The output member of a 20 N m reducer takes torque from eight pins and drives a keyed hub. Heights run from its rear face, z = 0, which looks at the gear discs.

- Pins: 3.998 mm, pressed in to z = 3.7, standing on a 23.5 mm circle once pressed.
- Fixed rollers leave a 32 mm circle free at z = 0; the housing bore is 32.6 mm.
- Shim 0.3 mm at z = 3.7, then a 15 x 28 x 7 bearing to z = 11.
- Lip seal for 15 mm, z = 11.3 to 14.3.
- Inside: 14 x 0.5 shim at z = 0, needle bearing 12 x 10 from z = 0.7, and an input shaft ending at z = 10.7.
- Hub: from z = 15.5, bore 12 x 20, key 4 x 4 x 18, M3 end screw.

The hub adds 600 N across at its middle and 400 N axially. The worst pin carries 510 N. Greased inside, wet outside. 1,000 a year.

Flange and shaft are one piece, so no joint between them can slip or add play. It is turned from stainless 1.4542, aged at 550 °C, then ground on its seats, with the pin holes jig ground from those seats. Bare 42CrMo4, hardened and tempered, is no stronger and rusts in the wet, on the hub's seat and up to the seal's lip.

The flange is 31.6 mm across, 0.2 mm inside the rollers, to keep the most metal round the pins: 2.07 mm outside each hole. The holes are 3.98 mm, a 0.018 mm press. They lie on a 23.484 mm circle, because pressing swells the flange and moves the pins outward.

Under the bearing the needle pocket leaves a 1.5 mm wall. There, 600 N at 18 mm gives 55 MPa of bending, and the torque gives 51 MPa of shear. The seal land is 14.95 mm, so the bearing slides over it without marking it. A 14 mm shoulder locates the hub, and the closed keyway is 2.5 mm deep and sees the highest shear, 66 MPa. The shaft is 19.5 mm long from there and ends 0.5 mm inside the 20 mm hub, which the end screw can so draw up tight; on a flush end its washer can land on the shaft and leave the hub loose. The keyway stays closed, with 0.7 mm of shaft beyond it.

The part in OpenSCAD (millimetres):

```openscad
// Output shaft. The keyed shaft, in one piece with the flange that holds the carrier pins.

$fn = 96;

ADAPTER_T = 7.5;
RING_T = 11;
HOUSING_T = 23;
PILOT_H = 2.5;
EDGE = 0.2;
LEAD_IN = 0.3;
DRILL_POINT = 140;
SIZE_CLASS = 0.002;  // pins and rollers are sorted in these steps, and each set takes the largest that turn freely
PRESS = 0.018;  // carrier pins, in jig-ground holes of the hardened flange
SEAT_GRIP = 0.01;  // N6 seats of the needle bearings
JOURNAL_GRIP = 0.005;  // k5 journal of the 15 mm bearing
ECCENTRICITY = 0.5;
DISC_T = 6;
DISC_HOLE_D = 5;
PLATE_T = 0.3;
STACK_GAP = 0.05;  // at each face of a disc
STACK_H = 2 * DISC_T + PLATE_T + 4 * STACK_GAP;
CARRIER_D = 31.6;
CARRIER_PINS = 8;
CARRIER_PCD = 23.5;
CARRIER_PIN_D = DISC_HOLE_D - 2 * ECCENTRICITY - SIZE_CLASS;
CARRIER_HOLE_D = CARRIER_PIN_D - PRESS;
PRESS_SPREAD = 0.016;  // the press swells the flange, and the pins' circle grows by so much
CARRIER_HOLE_PCD = CARRIER_PCD - PRESS_SPREAD;
MAIN_BORE = 15;
MAIN_W = 7;
NEEDLE_D = 12;
NEEDLE_W = 10;
MAIN_JOURNAL = MAIN_BORE + JOURNAL_GRIP;
NEEDLE_SEAT = NEEDLE_D - SEAT_GRIP;
NEEDLE_SUNK = 0.1;  // depth of the input shaft's other needle bearing, in a separate ring behind the discs
SEAL_W = 3;
SEAL_LAND_D = 14.95;  // the bearing passes over it untouched
PRELOAD_SHIM_T = 0.3;
PIN_SHIM_T = 0.3;
CAM_SHIM_T = 0.5;
SHAFT_D = 12;
SHAFT_L = 19.5;  // ends 0.5 inside the hub, so that the end screw's washer bears on the hub alone
SHAFT_CHAMFER = 0.6;
SHOULDER_D = 14;
SHOULDER_H = 1.2;
ROOT_R = 0.3;
LAND_CHAMFER = 0.4;
KEY_W = 4;  // DIN 6885 A 4 x 4 x 18
KEY_L = 18;
KEY_DEPTH = 2.5;
KEY_START = 0.8;
CAM_SHIM_ROOM_D = 14.1;
FRONT_AT = 0.7;  // the needle bearing lies this deep in the flange
TIP_ROOM_D = 9;  // clears the end of the eccentric shaft
TIP_ROOM_H = 11.5;
M3 = 3;
M3_PITCH = 0.5;
END_TAPPED = 10;
END_DRILLED = 12;
COLLAR_T = 4.5;
COLLAR_GAP = 0.3;
RING_Z = ADAPTER_T;
HOUSING_Z = RING_Z + RING_T;
INPUT_Z = 2.3;  // rear end of the input shaft; heights named _Z run from the face that the motor bolts to
REAR_Z = INPUT_Z + COLLAR_T + COLLAR_GAP;
STACK_Z = REAR_Z + NEEDLE_W + NEEDLE_SUNK;
CARRIER_Z = STACK_Z + STACK_H;
PILOT_Z = HOUSING_Z + HOUSING_T + PILOT_H;
SEAL_Z = PILOT_Z - SEAL_W;
MAIN_Z = SEAL_Z - PRELOAD_SHIM_T - MAIN_W;
CARRIER_T = MAIN_Z - PIN_SHIM_T - CARRIER_Z;
POCKET_H = FRONT_AT + NEEDLE_W;
JOURNAL_TOP = MAIN_Z + MAIN_W - CARRIER_Z;
LAND_TOP = PILOT_Z - CARRIER_Z;
SHOULDER_TOP = LAND_TOP + SHOULDER_H;
KEY_AT = SHOULDER_TOP + KEY_START + KEY_L / 2;
SHAFT_TOP = SHOULDER_TOP + SHAFT_L;
eps = 0.01;

// Fillet between a face at height z and the shaft of diameter d that rises from it
function root(d, z) = [
    for (a = [270:-15:180]) [d / 2 + ROOT_R * (1 + cos(a)), z + ROOT_R * (1 + sin(a))]
];

// Length of a drill's point
function point_length(d) = d / 2 / tan(DRILL_POINT / 2);

// The room of a hole along +z that ends in the drill's point; each step is [diameter, depth]
module blind_hole(steps) {
    last = steps[len(steps) - 1];
    rotate_extrude()
        polygon([
            [0, -eps],
            for (i = [0:len(steps) - 1])
                each [
                    [steps[i][0] / 2, i == 0 ? -eps : steps[i - 1][1]],
                    [steps[i][0] / 2, steps[i][1]]
                ],
            [0, last[1] + point_length(last[0])]
        ]);
}

// Chamfer at the mouth of a hole along +z
module lead_in(d) {
    translate([0, 0, -eps])
        cylinder(h = LEAD_IN + eps, d1 = d + 2 * (LEAD_IN + eps), d2 = d);
}

module outside() {
    rotate_extrude()
        polygon(concat(
            [
                [0, 0],
                [CARRIER_D / 2 - EDGE, 0],
                [CARRIER_D / 2, EDGE],
                [CARRIER_D / 2, CARRIER_T - EDGE],
                [CARRIER_D / 2 - EDGE, CARRIER_T]
            ],
            root(MAIN_JOURNAL, CARRIER_T),
            [
                [MAIN_JOURNAL / 2, JOURNAL_TOP],
                [SEAL_LAND_D / 2, JOURNAL_TOP],
                [SEAL_LAND_D / 2, LAND_TOP - LAND_CHAMFER],
                [SEAL_LAND_D / 2 - LAND_CHAMFER, LAND_TOP],
                [SHOULDER_D / 2, LAND_TOP],
                [SHOULDER_D / 2, SHOULDER_TOP - LEAD_IN],
                [SHOULDER_D / 2 - LEAD_IN, SHOULDER_TOP]
            ],
            root(SHAFT_D, SHOULDER_TOP),
            [
                [SHAFT_D / 2, SHAFT_TOP - SHAFT_CHAMFER],
                [SHAFT_D / 2 - SHAFT_CHAMFER, SHAFT_TOP],
                [0, SHAFT_TOP]
            ]
        ));
}

module keyway() {
    translate([-SHAFT_D / 2 - eps, 0, KEY_AT])
        rotate([0, 90, 0])
            linear_extrude(KEY_DEPTH + eps)
                hull()
                    for (side = [-1, 1])
                        translate([side * (KEY_L - KEY_W) / 2, 0])
                            circle(d = KEY_W);
}

difference() {
    outside();
    keyway();
    translate([0, 0, SHAFT_TOP])
        rotate([180, 0, 0])
            blind_hole([[M3, END_TAPPED], [M3 - M3_PITCH, END_DRILLED]]);

    // Pocket for the needle bearing and its shim, and holes for the carrier pins
    blind_hole([[CAM_SHIM_ROOM_D, CAM_SHIM_T], [NEEDLE_SEAT, POCKET_H], [TIP_ROOM_D, TIP_ROOM_H]]);
    translate([0, 0, CAM_SHIM_T])
        lead_in(NEEDLE_SEAT);
    for (i = [0:CARRIER_PINS - 1])
        rotate([0, 0, i * 360 / CARRIER_PINS])
            translate([CARRIER_HOLE_PCD / 2, 0, 0]) {
                translate([0, 0, -eps])
                    cylinder(h = CARRIER_T + 2 * eps, d = CARRIER_HOLE_D);
                lead_in(CARRIER_HOLE_D);
            }
}
```
